This is the centre piece of a Hooke joint that links a cylinder rod to a tilting table. One joint goes on each of three legs, so the yearly need is 360.

Use the joint's centre as datum. Two horizontal axes cross there at right angles. Along x, the lower fork has a gap of 18.24 mm. Along y, the upper fork has a gap of 28.24 mm. Separate 8 mm pins come in from all four sides. Their tips stop 4 mm from the centre along x and 6 mm along y.

Each pin runs in a flanged bush that you house: 10 mm outside, body 4.5 mm long, flange 15 mm in diameter and 1 mm thick, with a shim beneath it, 0.1 mm thick or picked thicker at assembly to set the end play. Leave 0.04 mm end play along each axis. The joint carries 460 N downwards and 133 N sideways along y. It swings up to 25 degrees about x and 30 degrees about y, dry and indoors.

The fork gaps, less two bush flanges, two shims and the end play, leave a body of 16 mm along x and 26 mm along y. I saw it from bright C45 flat bar, face the four seats and ream it both ways, then blacken it.

The height is 16 mm, so the 15 mm bush flanges have full support. Each axis has one 10 mm bore right through, which puts opposite bushes in line. Lead-ins of 0.5 mm help to press them in. The bores meet in the middle, where the pin tips stay clear of each other.

The crossing takes some support from the x bushes: their inner 1.4 mm stands partly free. Each still carries only 230 N of the vertical load, about 10 MPa on the remaining 3 mm.

At the centre two slabs remain, 16 × 3 mm, above and below the bore. Bending there is 230 N × 10.75 mm = 2.5 N m, or about 5 MPa, so the bushes and gaps set the size, not strength.

The part in OpenSCAD (millimetres):

```openscad
// Cross.

$fn = 96;

LEAD_IN = 0.5;  // chamfer on the bores
BUSH_OD = 10;
CROSS_W = 16;
CROSS_L = 26;
eps = 0.01;

// A through bore along z, centred, with a lead-in at both ends of the span.
module bore(d, span) {
    r = d / 2;
    h = span / 2;
    rotate_extrude()
        polygon([
            [0, -h - eps],
            [r + LEAD_IN + eps, -h - eps],
            [r, -h + LEAD_IN],
            [r, h - LEAD_IN],
            [r + LEAD_IN + eps, h + eps],
            [0, h + eps]
        ]);
}

difference() {
    cube([CROSS_W, CROSS_L, CROSS_W], center = true);
    rotate([0, 90, 0]) bore(BUSH_OD, CROSS_W);
    rotate([90, 0, 0]) bore(BUSH_OD, CROSS_L);
}
```
